- Right-hand side wall of a benchtop refrigerated incubator shaker's cabinet. 400 a year.
- Datum, in mm: x from the centre plane, y forward from the cabinet's rear face, z up from the bench.
- Outer face at x = 275. The base's side stands inside it at x = 272.1, up to z = 75, with M5 threads at (y, z) = (30, 64) and (694, 64) and 1 mm shims between.
- Roof, back wall, front wall and chamber floor meet it permanently at x = 273.1.
- The rear cover lies on y = 0. Its M4 screws are at x = 267, z = 47, 264 and 481.
- The lid shuts on an 11 mm wide foam strip along (y, z) = (265, 546), (420, 249), (715, 189).
- A 50 N gas spring pivots on the inner face at (520, 196). Its 15 mm body, centred on x = 254, passes close to that strip.
- Chamber at 5 to 60 °C, wiped with 70% ethanol.

This wall has to join four other panels, carry a seal and hold a spring, so I fold it from one 1.9 mm steel sheet. Laser cutting and bending need no dedicated tool at 400 a year. It is spot-welded to its neighbours, then powder-coated.

The sloping edge is folded inward by 12 mm, because a bare 1.9 mm edge gives an 11 mm foam strip no seat. The fold ends at x = 263 and the spring's body reaches 261.5. That leaves 1.5 mm, so it cannot be 2 mm wider. The two folds stop 5.5 mm short of the knee, since in the flat blank they would otherwise overlap.

A 15 mm rear flange takes the cover screws. M4 threads cut in 1.9 mm sheet would have fewer than three turns, so clinch nuts are pressed in. The spring loads the wall with 50 N × 19 mm, about 1 N m, through its welded pivot.

The lower edge is at z = 38 and overlaps the base by 37 mm.

The model, in OpenSCAD:

```openscad
// Side panel right.

$fn = 96;
eps = 0.01;

PANEL_T = 1.9;
BEND = 2 * PANEL_T;
HALF_W = 275;
TOP = 546;
SKIRT = 38;
FRONT = 715;
INSIDE = HALF_W - PANEL_T;
RIM = [[265, TOP], [420, 249], [FRONT, 189]];  // the edge that the lid shuts on: tower, knee, front
RIM_W = 12;
REAR_FLANGE = 15;
LAP = 17;
SIDE_SCREWS = [[30, 64], [694, 64]];
SIDE_SCREW_D = 5.5;
NUT_HOLE = 5.4;
SIDE_SCREW_X = 267;
SIDE_SCREW_Z = [47, 264, 481];

// The unit normal to the left of the line a to b.
function left(a, b) = [a.y - b.y, b.x - a.x] / norm(b - a);

// The line that runs gap to the left of points.
function beside(p, gap) = [
    for (i = [0 : len(p) - 1])
        let (
            j = max(i - 1, 0),
            k = min(i, len(p) - 2),
            m = left(p[j], p[j + 1]),
            n = left(p[k], p[k + 1])
        )
        p[i] + (m + n) * (gap / (1 + m * n))
];

// The bend's quarter circle of radius r, from the flange to the lap.
function bend_arc(r) = [
    for (i = [0 : $fn / 4])
        let (a = -90 + i * 360 / $fn)
        [HALF_W - BEND + r * cos(a), BEND + r * sin(a)]
];

function reversed(p) = [for (i = [len(p) - 1 : -1 : 0]) p[i]];

// Section of sheet that is bent at (HALF_W, 0): the flange runs to -x, the lap to +y.
module bent(flange, lap) {
    polygon(concat(
        [[HALF_W - flange, 0]],
        bend_arc(BEND),
        [[HALF_W, lap], [INSIDE, lap]],
        reversed(bend_arc(PANEL_T)),
        [[HALF_W - flange, PANEL_T]]
    ));
}

// Places children across the side-view line a to b at its middle: x is the product's x, y points up from the line.
module along(a, b) {
    translate([0, (a.x + b.x) / 2, (a.y + b.y) / 2])
        rotate([atan2(b.x - a.x, a.y - b.y), 0, 0])
            children();
}

edge = beside(RIM, -BEND);
tower = edge[0] + (edge[0] - edge[1]) * ((TOP - edge[0].y) / (edge[0].y - edge[1].y));

module panel() {
    translate([INSIDE, 0, 0])
        rotate([90, 0, 90])
            linear_extrude(PANEL_T)
                polygon([
                    [BEND, SKIRT], [edge[2].x, SKIRT], edge[2],
                    edge[1], [tower.x, TOP], [BEND, TOP]
                ]);
}

module rear_flange() {
    translate([0, 0, SKIRT])
        linear_extrude(TOP - SKIRT)
            bent(REAR_FLANGE, LAP);
}

module rim_flanges() {
    for (i = [0 : len(RIM) - 2])
        along(RIM[i], RIM[i + 1])
            linear_extrude(norm(RIM[i + 1] - RIM[i]) - 11, center = true)
                mirror([0, 1])
                    bent(RIM_W, 2 * BEND);
}

difference() {
    union() {
        panel();
        rear_flange();
        rim_flanges();
    }

    for (p = SIDE_SCREWS)
        translate([INSIDE - eps, p.x, p.y])
            rotate([0, 90, 0])
                cylinder(d = SIDE_SCREW_D, h = PANEL_T + 2 * eps);

    for (z = SIDE_SCREW_Z)
        translate([SIDE_SCREW_X, -eps, z])
            rotate([-90, 0, 0])
                cylinder(d = NUT_HOLE, h = PANEL_T + 2 * eps);
}
```
